A fixed steel lug on a robot's column stops the turning arm, and it needs a cushion that takes 8 J from either side without letting steel strike steel. The lug is 6 mm wide and 11 mm high and reaches from 51 to 59.5 mm from the turning axis, with an M3 thread in its outer end, 4 mm below its top. The arm's striker is a blade 9 mm thick that covers radii from 53.5 to 63 mm; its middle plane passes through the axis, and first contact should come when that plane is 19° from the lug's middle, on either side. The arm works in classrooms, and 600 cushions are made a year.

To soak up 8 J in a few millimetres takes a tough elastomer, so the cushion is polyurethane (TPU). If 6 mm of squeeze are used, the mean force is 8 / 0.006 = 1.3 kN. The peak is an estimated 3 kN and is still to be tested.

One block straddles the lug in a slot 6 mm wide and cushions both directions. Its ends are slanted by 19°, so that the blade lands flat and not on an edge. That makes it 25.6 mm long at the back and 33.5 mm at the front, with about 11 to 13 mm of material between lug and blade, twice the squeeze.

The shape needs no mould: it is sawn from strip with slanted ends, then milled and drilled. One M3 screw through the 2 mm front wall holds it to the lug. A 3 mm hole runs through each half, and a 1 mm ledge along the lower front edge.

CAD program (CadQuery, mm):

```python
"""Bumper: the cushion. z points outward, with z = 0 at 47 mm from the turning axis; y points up, with y = 0 at the lug's top; x = 0 is the lug's middle."""

import math
import cadquery as cq

CLEAR = {3: 3.4, 4: 4.5, 5: 5.5, 8: 9}

TRAVEL = {"S": (-160, 160), "L": (-90, 110), "U": (-110, 120), "R": (-180, 180), "B": (-130, 130), "T": (-360, 360)}
DOG_T = 9
STOP_X = 47
STOP_HEIGHT = 11
STOP_BACK = 4
STOP_LUG = (6, 12.5)  # width, and z of its outer end
BUMPER_FRONT, BUMPER_LEDGE, BUMPER_ANGLE = 14.5, (1, 3.5), 179 - TRAVEL["S"][1]
BUMPER_RELIEFS, BUMPER_RELIEF_D = [(-9, 8), (9, 8)], 3
BUMPER_SCREW = [(0, -4)]


def bumper_half(height):
    """Half of the bumper's length at z = height: its ends lie flat on the striker's blade."""
    angle = math.radians(BUMPER_ANGLE)
    return (STOP_X + height) * math.tan(angle) - DOG_T / 2 / math.cos(angle)


top = BUMPER_FRONT + BUMPER_LEDGE[0]
bumper = (
    cq.Workplane("XZ")
    .polyline([(way * bumper_half(z), z) for way, z in ((-1, STOP_BACK), (1, STOP_BACK), (1, top), (-1, top))])
    .close()
    .extrude(STOP_HEIGHT)
)

ledge = (
    cq.Workplane("XZ")
    .center(0, (BUMPER_FRONT + top) / 2)
    .rect(2 * bumper_half(top), BUMPER_LEDGE[0])
    .extrude(STOP_HEIGHT - BUMPER_LEDGE[1])
)
lug = cq.Workplane("XZ").center(0, STOP_LUG[1] / 2).rect(*STOP_LUG).extrude(STOP_HEIGHT)
reliefs = cq.Workplane("XZ").pushPoints(BUMPER_RELIEFS).circle(BUMPER_RELIEF_D / 2).extrude(STOP_HEIGHT)
screw = cq.Workplane("XY").pushPoints(BUMPER_SCREW).circle(CLEAR[3] / 2).extrude(top)

result = bumper.cut(ledge).cut(lug).cut(reliefs).cut(screw)
```
